Please design the stand that holds a release servo off the side of a beam. Zero is the servo's output axis; lengths run along the beam.

The servo's ears face the beam at a distance of 27 mm. They span -58 to +25 mm and are 30 mm wide, with M4 clearance holes at -54 and +21, 8.9 mm each side of the axis. The beam has tapped M4 holes in the same pattern, and the screws run right through your part. Between the ears the servo's body, 66 x 30 mm, stands 11 mm proud towards the beam. A coupling 16 mm across turns on the axis, right up to the beam.

Stall torque is 10 N·m. It hangs outside in rain and powder, and weight counts. Volume is 400 a year.

At 400 a year a mould is hard to justify, and milling this hollow shape would turn most of a block into chips. Printed PA12 needs no tool and doesn't rust.

The part is a bridge, 87 x 30 mm and 27 mm high. Two solid legs, about 10 mm long, stand under the ears and carry the screws' clamping straight to the beam. A 3 mm web against the beam joins them and keeps them at the right distance. The space between is 66.6 mm long, which gives the servo's body 0.6 mm of play, and it is open at both sides.

A 19 mm hole in the web leaves 1.5 mm round the turning coupling. The four holes are 4.5 mm. Stall torque reaches the screws as about 10 N·m / 75 mm = 133 N at each leg, which is light for this section.

The model, in CadQuery:

```python
"""Servo mount."""

import cadquery as cq

CLEAR = {3: 3.4, 4: 4.5, 5: 5.5, 6: 6.6, 8: 9}
DOG_R = 8
SERVO_L = 66
SERVO_W = 30
SERVO_AXIS = 16.5
SERVO_EARS = 83
SERVO_HOLES = [(x, y) for x in (-54, 21) for y in (-8.9, 8.9)]
SERVO_STAND = 27
UP = (True, True, False)

middle = SERVO_AXIS - SERVO_L / 2
pocket = (
    cq.Workplane("XY")
    .center(middle, 0)
    .box(SERVO_L + 0.6, SERVO_W, SERVO_STAND - 3, centered=UP)
)
mount = (
    cq.Workplane("XY")
    .center(middle, 0)
    .box(SERVO_EARS + 4, SERVO_W, SERVO_STAND, centered=UP)
    .edges("|Z")
    .fillet(3)
    .cut(pocket)
    .faces(">Z")
    .workplane(origin=(0, 0, 0))
    .hole(2 * (DOG_R + 1.5))
    .pushPoints(SERVO_HOLES)
    .hole(CLEAR[4])
)

result = mount
```
